Front layer of a robot's head, and the part that gives it a face: coloured, with two lit eyes, each with an eyelid. It lies on a flat white diffuser. Indoor use, 300 a year.

x counts from the centre line, y upwards; both halves are alike.

- Diffuser: 165 wide, top edge y 37, upper corners R27, lower cheeks R35.5 down to y −25.5.
- M3 screws at (±77, 9), with nuts in front.
- Eye lamps, 8 mm light spots, stay uncovered: (48.5, 23), (29, 15), (31.5, −3), (50, −11.5), (57, −2).
- Light sensor, 6 mm, uncovered: (42.5, −7).
- Distance sensor, 16 mm, comes through at (0, −11.5).
- Mouth lamps, uncovered: a band 4.5 wide on an arc of R24.5 about (0, −2), 45.5° to each side of straight down.

The diffuser supports the plate all over, so it can be thin: 1.5 mm red acrylic, laser cut, with the colour in the sheet and no painting.

Top and cheeks follow the diffuser. Below, the outline splits into two lobes of R31 about (±40.5, 5.5), which pass the mouth's ends with 0.5 mm to spare. A notch of R13.9 joins the lobes and leaves 3.5 mm round the distance sensor.

Each eye is an opening of 50 mm centred on (±43.5, 5), which takes in all five lamps and the light sensor. At least 5.5 mm of plate remains round it. The eyelid is a tongue left standing in the opening. It reaches in from the outer side, with a straight lower edge at y 5, and runs between the lamps without covering any. Its neck is 6.5 mm wide; it would be weak on its own, but it lies on the diffuser.

CAD program (CadQuery, mm):

```python
"""Face plate."""

import math
import cadquery as cq

M3_HOLE = 3.4
HEAD_W, HEAD_TOP, HEAD_BOTTOM = 165, 37, -25.5
TEMPLE_R, LOBE_R, LOBE_X = 27, 31, 40.5
CHEEK_R = HEAD_TOP - HEAD_BOTTOM - TEMPLE_R
EYE_AT, EYE_R = (43.5, 5), 25
LID_X, LID_R, LID_CREST, LID_END, LID_ANGLE = 39, 5.7, (47, 16.2), (56, 11.5), 30  # the tongue in each eye
HEAD_SCREW_AT = (77, 9)
FACE_T = 1.5


def polar(r, degrees, centre=(0, 0)):
    return centre[0] + r * math.cos(math.radians(degrees)), centre[1] + r * math.sin(math.radians(degrees))


def face_outline():
    """Two lobes, and a notch between them that touches both."""
    # the +x half
    x, lobe = HEAD_W / 2, (LOBE_X, HEAD_BOTTOM + LOBE_R)
    notch_r = (lobe[0] ** 2 + lobe[1] ** 2 - LOBE_R ** 2) / (2 * (LOBE_R - lobe[1]))
    notch_angle = math.degrees(math.atan2(lobe[1] + notch_r, lobe[0]))
    notch = (0, -notch_r)
    meet = polar(notch_r, notch_angle, notch)
    return (
        cq.Workplane("XY")
        .moveTo(0, 0)
        .threePointArc(polar(notch_r, (90 + notch_angle) / 2, notch), meet)
        .threePointArc(polar(LOBE_R, (180 + notch_angle + 270) / 2, lobe), (LOBE_X, HEAD_BOTTOM))
        .lineTo(x - CHEEK_R, HEAD_BOTTOM)
        .threePointArc(polar(CHEEK_R, -45, (x - CHEEK_R, HEAD_BOTTOM + CHEEK_R)), (x, HEAD_BOTTOM + CHEEK_R))
        .threePointArc(polar(TEMPLE_R, 45, (x - TEMPLE_R, HEAD_TOP - TEMPLE_R)), (x - TEMPLE_R, HEAD_TOP))
        .lineTo(0, HEAD_TOP)
        .close()
    )


y = EYE_AT[1]
corner = polar(EYE_R, LID_ANGLE, LID_END)
lid = (
    cq.Workplane("XY")
    .moveTo(*LID_END)
    .lineTo(*corner)
    .lineTo(corner[0], y)
    .lineTo(LID_X, y)
    .threePointArc((LID_X - LID_R, y + LID_R), (LID_X, y + 2 * LID_R))
    .threePointArc(LID_CREST, LID_END)
    .close()
    .extrude(FACE_T)
)
eye = cq.Workplane("XY").moveTo(*EYE_AT).circle(EYE_R).extrude(FACE_T).cut(lid)
head_screw = cq.Workplane("XY").moveTo(*HEAD_SCREW_AT).circle(M3_HOLE / 2).extrude(FACE_T)

plate = (
    face_outline()
    .extrude(FACE_T)
    .cut(eye)
    .cut(head_screw)
    .mirror("YZ", union=True)
)

result = plate
```
